The battery of a garden robot sits in a bay that opens downward, closed by a screwed hatch. This seal keeps splashed water out of the joint. Datum: the opening's centre, on the chassis's flat underside; mm.

- Opening: 78 x 71, corners 4.
- Hatch: a flat plate 93 x 101. Four pads on it, 7 across, at 32 and 45 either side of the centre, hold it 1.0 off the underside.
- A raised wall on the hatch, 77.4 x 70.4, enters the opening.
- Four screws close it by hand. The seal must not hold the hatch off its pads.
- It is opened a few times in its life and must spring back.
- 40,000 a year; splashes from all sides (IP24).

The pads already fix the gap at 1 mm, so the seal only has to fill it gently. Soft closed-cell foam sheet 1.5 mm thick is pressed to two thirds of its height, and hand-driven screws manage that easily. Open cells would soak up the splashes and let them through. Solid rubber of the same thickness would push back far harder and could bow the hatch between its screws.

The ring is cut in one stroke on a steel-rule die. Inside it measures 79 x 72 mm, half a millimetre outside the opening's edge all round, so it doesn't hang into the bay and clears the hatch's raised wall by 0.8 mm. Outside it is 88 x 81 mm. That makes a band 4.5 mm wide, which ends 1 mm short of the pads, so no foam gets under them and the gap stays right. The rounded corners keep the band at full width.

The model, in OpenSCAD:

```openscad
// Hatch gasket, drawn unpressed. z = 0 is the hatch's inner face, 1 mm below the chassis's underside; z points up into the bay.

$fn = 96;
eps = 0.01;

BATTERY_ROOM = [78, 71];
ROOM_RADIUS = 4;

GASKET_OUTER = 5;    // outward from the battery room
GASKET_INNER = 0.5;
GASKET_THICK = 1.5;

module oblong(size, radius) {
    offset(r = radius)
        square([size.x - 2 * radius, size.y - 2 * radius], center = true);
}

// The battery room's outline moved outward.
module room(by) {
    oblong([BATTERY_ROOM.x + 2 * by, BATTERY_ROOM.y + 2 * by], ROOM_RADIUS + by);
}

module gasket() {
    difference() {
        linear_extrude(GASKET_THICK)
            room(GASKET_OUTER);
        translate([0, 0, -eps])
            linear_extrude(GASKET_THICK + 2 * eps)
                room(GASKET_INNER);
    }
}

gasket();
```
